Each propeller of a toy quadcopter turns on a short shaft, which also holds the rotor down against its own lift. Datum: shaft axis, z 0.15 below the lower bush.
- Bushes: sintered, bore 1.2, from z 0.15 to 2.15 and from z 4.65 to 6.65.
- A plastic gear is pressed on from above. Its hub starts at z 6.8; its bore is 1.17, narrowing to 1.02 for the last 3 before a floor at z 10.7.
- The shaft goes in from below, through both bushes, by way of a 2.47 bore.
- Pull 0.3 N upward; 14,500 rpm. The gear drives the propeller directly, by a spigot of its own, with up to 2.9 mN m; the shaft carries only the bushes' friction.
- Axial play 0.3 in all, without adjustment.
- 800,000 a year.

At 800,000 a year a headed pin is cheaper than a turned one. The shaft is cold-headed from 23MnB4 wire, then hardened and ground to run in the bushes.

The running diameter is 1.17, which leaves 0.03 in the bores. A head 1.9 across and 0.6 high bears under the lower bush and takes the pull. It passes the 2.47 bore.

The top 3 are knurled on a mean diameter of 1.05. That is small enough to pass the bushes without scoring them, and 0.03 over the gear's bore. The drive's torque bypasses the shaft. Even the whole of it would give only 16 x 2.9 / (π x 1.05³) = 13 MPa here, so the knurl's grip in the plastic, which has to hold the pull, matters more than the steel's strength.

The shaft is 10.7 long from under its head. When it meets the floor of the gear's bore, 0.15 remains at each end, and the play needs no setting.

The part in build123d (millimetres):

```python
"""Rotor shaft."""

from functools import cache
from build123d import *

LEAD_IN = 0.3
BUSH_BORE = 1.2
SHAFT_D = BUSH_BORE - 0.03
SHAFT_L = 10.7
KNURL_D = 1.05  # mean; the ridges, 1.15 across, pass through the bushes and are not drawn
KNURL_L = 3
SHAFT_HEAD_D = 1.9
SHAFT_HEAD_H = 0.6


def outline(points):
    """A polygon; a third number is the radius that rounds its corner."""
    with BuildSketch(mode=Mode.PRIVATE) as sketch:
        with BuildLine():
            Polyline(*[p[:2] for p in points], close=True)
        make_face()
        for x, y, radius in (p for p in points if len(p) == 3):
            fillet(sketch.vertices().sort_by_distance((x, y, 0))[0], radius)
    return sketch.sketch


def turned(points):
    """A body of revolution about z, from (radius, height) points."""
    with BuildPart(mode=Mode.PRIVATE) as body:
        revolve(Plane.XZ * outline(points), Axis.Z)
    return body.part


def shaft_profile(d):
    r, head, tip, step = d / 2, SHAFT_HEAD_D / 2, KNURL_D / 2, SHAFT_L - KNURL_L
    return [(0, -SHAFT_HEAD_H), (head - 0.2, -SHAFT_HEAD_H), (head, 0.2 - SHAFT_HEAD_H), (head, -0.1), (head - 0.1, 0), (r, 0),
            (r, step - 0.2), (tip, step), (tip, SHAFT_L - LEAD_IN), (tip - 0.12, SHAFT_L), (0, SHAFT_L)]


@cache
def make_rotor_shaft():
    """Its head takes the propeller's pull under the lower bush."""
    with BuildPart() as shaft:
        add(turned(shaft_profile(SHAFT_D)))
    return shaft.part


result = make_rotor_shaft()
```
